This part carries the clamp that holds a pane's lower corner, and an air cylinder draws both back together. Datum: the pane's edge, at the clamp's mid-height; positive is toward the pane.

1. The retracting cylinder sits on the part's front at -65, with M6 threads at ±56 across and ±41 up. Its moving yoke, 90 x 64 mm, reaches back past the part to the carriage.
2. The clamp cylinder sits on the front at +65, with M6 threads at ±35 and ±27.
3. A fixed anvil also stands on the front at +65, with M6 threads at ±48 up.
4. The carriage is 57 mm behind the cylinders' mounting face, and the stroke is 30 mm.
5. Room in height: 92 mm below the datum and 68 mm above.
6. The glass may push on the anvil with up to 1,180 N.
7. Wet; 30 a year.

Everything bolts to one face, so a flat plate will do: 19.05 mm 6061-T6, laser-cut, drilled and powder-coated against the wet. It is light to move and stiff for its weight.

It measures 260 x 120 mm. A 94 x 68 mm window lets the yoke through with 2 mm all round. The weakest section is beside that window, where 52 mm of height is left. There 1,180 N acts on an 83 mm lever, and 98 Nm over 52 x 19.05²/6 = 3,145 mm³ gives 31 MPa, even if the cylinder's body stiffened nothing.

Drawn back, the plate is only 8 mm from the carriage. So all ten M6 screws go in from behind with countersunk heads, and nothing stands out into that gap. The corners have 8 mm radii.

CAD program (build123d, mm):

```python
"""Gripper plate. Carries both cylinders and the anvil on its front. x and y count from the brief's datum; z = 0 is the plate's back, and z points to the front."""

from build123d import *

T19 = 19.05
CLEAR = {3: 3.4, 4: 4.5, 5: 5.5, 6: 6.6, 8: 9, 10: 11, 12: 13.5, 16: 17.5}  # ISO 273 medium
SINK = {5: 11.6, 6: 13.8, 8: 18.4, 10: 22.8}
GRIPPER_S = (-135, 125)
GRIPPER_HEIGHT = 120
GRIPPER_DRIVE_S = -65
GRIPPER_YOKE = (90, 64)
GRIPPER_BODY_HOLES = [(x, y) for x in (-56, 56) for y in (-41, 41)]
JAW_CYLINDER_HOLES = [(x, y) for x in (-35, 35) for y in (-27, 27)]
ANVIL_S = 65
ANVIL_HOLES = (-48, 48)
DOWN = (0, 0, -1)


def shifted(spots, *centres):
    return [(x + a, y + b) for a, b in centres for x, y in spots]


def level(spots, z):
    return [(x, y, z) for x, y in spots]


def aimed(points, way):
    """Places whose z points along way."""
    return [Location(Plane(p, z_dir=way)) for p in points]


def countersunk(points, way, m, depth):
    """For an ISO 10642 head, a little under flush."""
    with Locations(*aimed(points, way)):
        CounterSinkHole(CLEAR[m] / 2, SINK[m] / 2, depth, counter_sink_angle=90)


def outline(corners, radius=0):
    with BuildSketch() as sketch:
        with BuildLine():
            turn = sum(a[0] * b[1] - a[1] * b[0] for a, b in zip(corners, [*corners[1:], corners[0]]))
            Polyline(*(corners if turn > 0 else corners[::-1]), close=True)
        make_face()
        if radius:
            fillet(sketch.vertices(), radius)
    return sketch.sketch


def oblong(x, y, radius=0):
    return outline([(x[0], y[0]), (x[1], y[0]), (x[1], y[1]), (x[0], y[1])], radius)


def about(width):
    return -width / 2, width / 2


GRIPPER_TOOL_HOLES = shifted(JAW_CYLINDER_HOLES, (ANVIL_S, 0)) + shifted(GRIPPER_BODY_HOLES, (GRIPPER_DRIVE_S, 0)) + [(ANVIL_S, v) for v in ANVIL_HOLES]

with BuildPart() as part:
    with BuildSketch():
        add(oblong(GRIPPER_S, about(GRIPPER_HEIGHT), 8))
        with Locations((GRIPPER_DRIVE_S, 0)):
            RectangleRounded(GRIPPER_YOKE[0] + 4, GRIPPER_YOKE[1] + 4, 6, mode=Mode.SUBTRACT)
    extrude(amount=T19)
    countersunk(level(GRIPPER_TOOL_HOLES, 0), DOWN, 6, T19)

result = part.part
```
